A generator case 430 mm wide is closed at top and bottom by the same part, so 600 are needed a year. It comes off for service and must keep RF in.

Measured from the middle of its rear edge:
- M3 countersunk screws at x ±203, y 30, 160, 290 and 420, and at x −130, 0 and 130, y 10 and 440.
- The side walls' outer corners are rounded to a 4 mm radius.
- The front panel's back is at y 450 and rises 3 mm above the surface on which the cover lies. Nothing may stand higher.
- The top one holds down the roller of a safety switch with its inner face.
- Earth current must pass from the cover to the case.
- The pair may weigh 2.5 kg.

Two covers within 2.5 kg rule out steel of this thickness: 423 x 449.5 x 2 mm weighs 1.0 kg in aluminium and 3.0 kg in steel. I take 5052 sheet, punched, countersunk and painted.

A flat blank does the job, because the case already has lips on all four sides. It also keeps the inner face flat for the switch's roller. The hole pattern is symmetrical from left to right, so the same part turns over to close the bottom.

The 2 mm thickness holds the whole 1.45 mm countersink for an M3 head and stays 1 mm below the front panel's edge. The width stops 3.5 mm short of each side, about where the corner's curve begins. At the front 0.5 mm remains for fitting.

Fourteen screws, at most 130 mm apart, press the unpainted laps together for the earth path and against RF leakage.

The part in CadQuery (millimetres):

```python
"""Cover."""

import cadquery as cq

DEPTH = 450
COVER_W, COVER_L, COVER_T = 423, DEPTH - 0.5, 2
CLEAR = {2.5: 2.9, 3: 3.4, 4: 4.5, 5: 5.5}
COUNTERSINK = 6.3  # ISO 7046 M3
COVER_X, COVER_YS, COVER_XS, LIP_SCREW_Y = 203, (30, 160, 290, 420), (-130, 0, 130), 10
FRAME_SCREWS, LIP_SCREWS = [(s * COVER_X, y) for s in (-1, 1) for y in COVER_YS], [(x, LIP_SCREW_Y) for x in COVER_XS]
LEDGE_SCREWS = [(x, DEPTH - y) for x, y in LIP_SCREWS]

result = (
    cq.Workplane("XY")
    .box(COVER_W, COVER_L, COVER_T, centered=(True, False, False))
    .faces(">Z")
    .workplane(origin=(0, 0, 0))
    .pushPoints(FRAME_SCREWS + LIP_SCREWS + LEDGE_SCREWS)
    .cskHole(CLEAR[3], COUNTERSINK, 90)
)
```
